This part closes the front of the sheet cover round a lifting column, and leaves a way in for service. Heights are from the deck, widths from the middle.

- The cover's side walls have their inner faces at ±193.5. Their feet are folded inward on the deck, 1.5 thick, and end at ±166.
- The roof's underside is at 905.5, and its side bends have an inner radius of 10.5.
- A service panel, 384 wide, covers heights 6 to 302 in front. Four M4 screws hold it, at ±184 and heights 25.5 and 282.5.
- The panel carries a tray that reaches 80 inward, from +8 to +162 and from 20 to 294 high.
- With the panel off, a mechanic changes a drive belt through the opening.
- Indoors, dusty, often knocked. 200 a year.

The piece only fills a frame and carries a panel, so flat 1.5 mm DC01, laser-cut and welded in, will do. It fits between the side walls, and its upper corners have the roof bend's inner radius of 10.5.

At the bottom the middle 328 stands on the deck. Beside that, the edge is 2 higher and passes over the folded feet, with a small corner cut off for their bends.

The opening is 340 x 280, from 17 to 297 high, and leaves a strip at each side for the panel's screws. The tray passes with 3 to spare above and below, and a hand with a belt has the full width. The panel still laps it by 22 at the sides, 11 below and 5 above.

M4 would find only two turns of thread in 1.5 mm sheet. The four screw holes are therefore 5.4, for press-in nuts.

The part in FreeCAD (millimetres):

```python
"""Cover front. z is the height over the floor; the deck, from which the brief counts, is at z = 130."""

import FreeCAD as App
import Part
from FreeCAD import Vector

DECK_Z = 130
SHEET, ROOF_Z, CABINET_W = 1.5, 1037, 390
FRONT_Y = -454
EDGE_R = 12
SERVICE_Z = (136, 432)
RECESS_Z = (150, 424)
Y = Vector(0, 1, 0)
HALF = CABINET_W / 2


def grid(w, h, at=(0, 0), nx=2, ny=2):
    return [(at[0] + w * (i - (nx - 1) / 2), at[1] + h * (k - (ny - 1) / 2)) for i in range(nx) for k in range(ny)]


def both_sides(points):
    """An outline from its right half."""
    return points + [(-x, y) for x, y in points[::-1]]


def across(shape):
    """The edges that run through the sheet."""
    return [e for e in shape.Edges if abs(e.BoundBox.YLength - SHEET) < 0.01]


INSIDE = HALF - SHEET
SERVICE_SCREWS = grid(368, 257, (0, sum(SERVICE_Z) / 2))

outline = both_sides([(164, DECK_Z), (164, DECK_Z + 2), (INSIDE - 2, DECK_Z + 2), (INSIDE, DECK_Z + 4), (INSIDE, ROOF_Z - SHEET)])
points = [Vector(x, FRONT_Y, z) for x, z in outline]
front = Part.Face(Part.makePolygon(points + points[:1])).extrude(Y * SHEET)
front = front.makeFillet(EDGE_R - SHEET, [e for e in across(front) if e.CenterOfMass.z > ROOF_Z - SHEET - 0.01])

window = Part.makeBox(340, SHEET, RECESS_Z[1] - RECESS_Z[0] + 6, Vector(-170, FRONT_Y, RECESS_Z[0] - 3))
window = window.makeFillet(3, across(window))
holes = [Part.makeCylinder(5.4 / 2, SHEET, Vector(x, FRONT_Y, z), Y) for x, z in SERVICE_SCREWS]
front = front.cut([window] + holes)

result = front
Part.show(result)
```
